If the 40-pin plug on our robot head's computer goes on backwards or one row off, it can destroy the board. Design a part that holds this plug down and can be fitted only when the plug is right.

Datum: the plug's centre on the board's top face, y along its rows, pin 1 toward -y. The plug has 2 × 20 contacts at 2.54 mm, so it measures 5.08 × 50.8 mm, and its top is 16.5 mm above the board. A rib on its -x side, at mid-length, is 1 mm proud and 3.8 mm wide. All wires leave the top within the first nine rows.

Two M2.5 threaded pillars stand at x -6.5, y ±29, their tops 12.5 mm above the board. Beside the pillar at the pin-1 end is the network socket, 13.5 mm high, which reaches to x -11 and y -26. At the pin-1 end a wall stands 5 mm beyond the centre on the +x side; it slopes away further along.

Shaking is the only load. Ten a year.

The check has to work by shape. A pocket in the cap's underside fits the plug with 0.3 mm on every side and has a notch for the rib. Turned round, the plug puts its rib against the +x wall, and its wires come up under the roof, where only 0.3 mm is free. One row off, it is 2.54 mm out of place. Either way the cap can't reach its pillars.

The rib's stop needs square edges on both long walls. With the cap pushed aside, plug and rib (6.08 mm) overlap the 5.68 mm pocket by only 0.4 mm. A 0.4 mm chamfer on these walls would take up all of it, so a hard push could wedge the wall outward and leave only the wires to stop the cap. On the -x wall alone it would still open the mouth to 6.08 mm, just wide enough for plug and rib to start in. With both edges square the mouth is 5.68 mm wide, and the rib lands on at least 0.4 mm of flat edge.

The cap is 6 mm thick and its pocket 4.3 mm deep, which leaves 0.3 mm above the seated plug: enough not to strain the header, too little for the contacts to let go. An 8 mm wide bar joins the two screw holes and carries the pocket beside it. It passes the network socket with 0.5 mm to spare, so it can't grow wider on that side.

A window over the first nine rows is open at the side, so the cap slips round the wires after they are plugged in. At the pin-1 end the outer half of the end stop is cut away to keep it well clear of the wall.

I print it in ASA on its roof, so that the pocket opens upward and needs no support. A chamfer at each end of its mouth guides the plug in; along the long walls the 0.3 mm of play has to do.

CAD program (FreeCAD, mm):

```python
"""Plug cap. Holds the 40-pin plug down. It goes on only if the plug is the right way round and on the right pins; the leads enter its window from the side.

The origin is the middle of the computer's board in x and y, which puts the plug's centre at (46.5, 7); z = 0 is the cap's underside, 12.5 mm above the board."""

import FreeCAD as App
import Part
from FreeCAD import Vector

PLAY = 0.3  # between the pocket and the plug, on every side and above it
LEAD_IN = 0.4
CLEAR_M25 = 2.7
CAP_WASHER = (6, 2.7, 0.5)
CARRIER_HOLES = [(x, y) for x in (-46, 40) for y in (-22, 36)]  # the 86 x 58 hole pattern of the computer's board
PINS_XY, PINS_PITCH, PINS_ROWS = (46.5, 7), 2.54, 20
PINS_KEY, WIRED_ROWS = (1, 3.8), 9  # the plug's polarising rib, proud and wide; all its leads leave the first rows
CAP_LIFT, CAP_T, CAP_BAR, CAP_WALL = 12, 6, 8, 2  # the cap that keys and holds this plug
PINS_GRIP = 14
CAP_HOLES = CARRIER_HOLES[2:]  # the two beside the pin header

wide, long = 2 * (PINS_PITCH + PLAY), PINS_ROWS * PINS_PITCH + 2 * PLAY
pocket = PINS_PITCH + PINS_GRIP + PLAY - CAP_WASHER[2] - CAP_LIFT
px, py = PINS_XY

(bar_x, y0), (_, y1) = CAP_HOLES
r = CAP_BAR / 2
bar = Part.Face(Part.Wire([
    Part.Arc(Vector(bar_x - r, y0, 0), Vector(bar_x, y0 - r, 0), Vector(bar_x + r, y0, 0)).toShape(),
    Part.LineSegment(Vector(bar_x + r, y0, 0), Vector(bar_x + r, y1, 0)).toShape(),
    Part.Arc(Vector(bar_x + r, y1, 0), Vector(bar_x, y1 + r, 0), Vector(bar_x - r, y1, 0)).toShape(),
    Part.LineSegment(Vector(bar_x - r, y1, 0), Vector(bar_x - r, y0, 0)).toShape(),
])).extrude(Vector(0, 0, CAP_T))

frame = Part.makeBox(wide + 2 * CAP_WALL, long + 2 * CAP_WALL, CAP_T,
                     Vector(px - wide / 2 - CAP_WALL, py - long / 2 - CAP_WALL, 0))
frame = frame.makeFillet(CAP_WALL, [e for e in frame.Edges if e.BoundBox.ZLength > CAP_T / 2])
cap = bar.fuse(frame).removeSplitter()

cap = cap.cut(Part.makeBox(2 * wide, WIRED_ROWS * PINS_PITCH + PLAY, CAP_T,
                           Vector(px - wide / 2, py - long / 2, 0)))
# the stop at this end stays clear of the wall on the +x side
cap = cap.cut(Part.makeBox(wide, 2 * CAP_WALL, CAP_T, Vector(px, py - long / 2 - 2 * CAP_WALL, 0)))
for x, y in CAP_HOLES:
    cap = cap.cut(Part.makeCylinder(CLEAR_M25 / 2, CAP_T, Vector(x, y, 0)))

cap = cap.cut(Part.makeBox(wide, long, pocket, Vector(px - wide / 2, py - long / 2, 0)))
key_x, key_y = wide / 2 + PINS_KEY[0], PINS_KEY[1] + 2 * PLAY
cap = cap.cut(Part.makeBox(key_x, key_y, pocket, Vector(px - key_x, py - key_y / 2, 0)))

# a lead-in at the ends only: the long walls stay square, to stop the rib of a reversed plug
x = px - wide / 2
lead_in = Part.Face(Part.makePolygon([
    Vector(x, py - long / 2 - LEAD_IN, 0),
    Vector(x, py + long / 2 + LEAD_IN, 0),
    Vector(x, py + long / 2, LEAD_IN),
    Vector(x, py - long / 2, LEAD_IN),
    Vector(x, py - long / 2 - LEAD_IN, 0),
])).extrude(Vector(wide, 0, 0))
cap = cap.cut(lead_in)

result = cap.removeSplitter()
Part.show(result)
```
